On top of a buoy's housing, cable glands and a receiver need shelter, and an antenna bracket needs a footing. Datum: housing axis, lid's top face; mm.

- Cover four glands at (±28, ±28), 24 high, whose 4 mm leads loop up to 38, and a receiver at (0, 0), 36 across and 18 high.
- Leads are already wired when this part goes on. They enter at x −54 from both sides, and from the +X end.
- Screen the sides of a switch and a vent at (107, ±20), open above for a finger.
- M4 inserts in the lid: x −30 and 50, y ±56.
- Bracket cheeks lie outside, 100 apart. M5 screws at x −70 and −95, height 38, into nut plates 13 wide inside. A knock shears a screw with up to 340 N.
- Solar frames stand beyond y ±70.
- Sun and rain; 12 a year.

This is a rain cover and a mast foot in one, so its walls differ. Over the glands it is a box with 2.4 mm walls and 42.6 mm of height inside, which clears the looped leads. Toward −X it turns into two solid horns, each 10 mm thick, with the bracket's cheeks outside and the nut plates inside, so the M5 screws clamp solid plastic.

I print it in ASA on its roof, filled solid for the horns' sake. Only the four screw lugs need supports. They are 5 mm thick, and the wall beside each is thickened to 6 mm.

The notches for the leads are open below: 8 mm wide in both sides and 22 mm wide in the +X end. The hood can therefore drop over glands that are already wired and tightened.

At the +X end the side walls run on for 42 mm as sloping cheeks beside switch and vent, with nothing above them, so a finger reaches the switch.

The model, in build123d:

```python
"""Hood. Keeps sun and rain off the panel glands and the receiver; two horns behind the bracket's cheeks carry the antenna."""

from build123d import *

CLEAR = {3: 3.4, 4: 4.5, 5: 5.5, 12: 12.4, 16: 16.4}
LEAD_IN = 0.6
WALL = 2.4
LID_Z = 120
HOOD_L, HOOD_W, HOOD_H, CHEEK_L, CHEEK_TIP = 154, 100, 45, 42, 4
HOOD_WALL = 2.4
LUG_XS, LUG_Y, LUG_W, LUG_T, LUG_RIB = (-30, 50), 56, 12, 5, 6
SIDE_NOTCH_X, SIDE_NOTCH, END_NOTCH_W, END_NOTCH_H = -54, 8, 22, 12  # open below: the hood goes on over the wired glands
BRACKET_Z = 182
BRACKET_X1 = -63
CHEEK_X = -104
CHEEK_DROP = 41
CHEEK_ROUND = 22
BRACKET_SCREW_X, BRACKET_SCREW_Z = -70, 158
BRACKET_PITCH = 25  # to a second screw: a knock on the antenna shears each with 340 N at most, and its clamp holds 600
HORN_T = 10
HORN_INSET = 1
LUG_SPOTS = [(x, side * LUG_Y) for x in LUG_XS for side in (-1, 1)]
BRACKET_XS = (BRACKET_SCREW_X, BRACKET_SCREW_X - BRACKET_PITCH)
BRACKET_SPOTS = [Pos(x, side * HOOD_W / 2, BRACKET_SCREW_Z) * Rot(-90 * side, 0, 0) for side in (-1, 1) for x in BRACKET_XS]

end, tip, chin = HOOD_L / 2, CHEEK_X + HORN_INSET, BRACKET_Z - CHEEK_DROP - LID_Z + HORN_INSET
with BuildPart() as hood:
    with BuildSketch(Plane.XZ) as side:
        Polygon((-end, 0), (end + CHEEK_L, 0), (end + CHEEK_L, CHEEK_TIP), (end, HOOD_H), (tip, HOOD_H), (tip, chin), (-end, chin), align=None)
        fillet(side.vertices().sort_by_distance((tip, chin, 0))[0], CHEEK_ROUND - HORN_INSET)
    extrude(amount=HOOD_W / 2, both=True)
    chamfer(hood.edges().group_by(Axis.Z)[-1].filter_by(Axis.X), LEAD_IN)
    with Locations((end, 0)):
        Box(CHEEK_L, HOOD_W - 2 * WALL, HOOD_H, align=(Align.MIN, Align.CENTER, Align.MIN), mode=Mode.SUBTRACT)
    with Locations((BRACKET_X1, 0)):
        Box(HOOD_L, HOOD_W - 2 * HORN_T, HOOD_H, align=(Align.MAX, Align.CENTER, Align.MIN), mode=Mode.SUBTRACT)
    with BuildSketch():
        with Locations(((end + BRACKET_X1) / 2, 0)):
            RectangleRounded(end - BRACKET_X1 - 2 * HOOD_WALL, HOOD_W - 2 * HOOD_WALL, 2)
        with Locations([(x, side * (HOOD_W - LUG_RIB) / 2) for x in LUG_XS for side in (-1, 1)]):
            Rectangle(LUG_W, LUG_RIB, mode=Mode.SUBTRACT)
    extrude(amount=HOOD_H - HOOD_WALL, mode=Mode.SUBTRACT)
    with BuildSketch():
        with Locations(LUG_SPOTS):
            Circle(LUG_W / 2)
        with Locations([(x, side * (LUG_Y + HOOD_W / 2 - 1) / 2) for x in LUG_XS for side in (-1, 1)]):
            Rectangle(LUG_W, LUG_Y - HOOD_W / 2 + 1)
        with Locations(LUG_SPOTS):
            Circle(CLEAR[4] / 2, mode=Mode.SUBTRACT)
    extrude(amount=LUG_T)
    with BuildSketch(Plane.XZ):
        with Locations((SIDE_NOTCH_X, 0)):
            SlotOverall(2 * SIDE_NOTCH, SIDE_NOTCH, rotation=90)
    extrude(amount=HOOD_W / 2, both=True, mode=Mode.SUBTRACT)
    with BuildSketch(Plane.YZ.offset(end)):
        RectangleRounded(END_NOTCH_W, 2 * END_NOTCH_H, 4)
    extrude(amount=-HOOD_WALL, mode=Mode.SUBTRACT)
    with Locations([Pos(0, 0, -LID_Z) * spot for spot in BRACKET_SPOTS]):
        Hole(CLEAR[5] / 2, HORN_T)

result = hood.part
```
